Where a brass earth tab, 2.8 × 0.8 mm, passes from a servo motor's rotor space into its encoder's room, this part closes the opening, so that grease and dust stay away from the optics. The opening is a cast hole in an aluminium wall 5 mm thick, 5.0 mm across at the encoder's side and widening to 5.5 mm at the other, with the tab in its middle; a push-on receptacle sits on the tab from 1.2 mm above the encoder's side. It is fitted by hand from that side over the tab, sees warm oil vapour but no pressure, and 60,000 are needed a year.

The hole is as cast and tapered, so the part has to make up the difference: it is a soft plug in NBR, which stands the oil.

Its body is 5.8 mm across, which squeezes it by 0.4 mm a side at the mouth and still by 0.3 mm further in. As the hole widens inward, the rubber spreads behind the mouth and holds itself. The last millimetre tapers by 0.6 mm a side, to 4.6 mm, so that it starts into the hole easily.

The slot is exactly the tab's size. It slides on while the plug is free, and the hole then presses it shut round the metal.

A head 6.6 mm across stops the plug at the right depth. It is 0.8 mm high, which leaves 0.4 mm under the receptacle. The shape comes from a two-plate mould, parted under the head.

CAD program (CadQuery, mm):

```python
"""Lead grommet. Drawn as moulded, with its head on z = 0; it is pushed over the earth strap's tab."""

import cadquery as cq

GROMMET_D, GROMMET_L, GROMMET_HEAD = 5.8, 3.5, (6.6, 0.8)  # body: diameter, length under the head; head: diameter, height
STRAP_T = 0.8
BLADE_W = 2.8


def section(points):
    """A half section of (radius, z) points, to be revolved about z."""
    return cq.Workplane("XZ").polyline(points).close()


r, (head, high) = GROMMET_D / 2, GROMMET_HEAD
grommet = (
    section([(0, high), (head / 2, high), (head / 2, 0), (r, 0), (r, 1 - GROMMET_L), (r - 0.6, -GROMMET_L), (0, -GROMMET_L)])
    .revolve(360, (0, 0, 0), (0, 1, 0))
    .cut(cq.Workplane("XY").box(BLADE_W, STRAP_T, 2 * GROMMET_L))
)

result = grommet
```
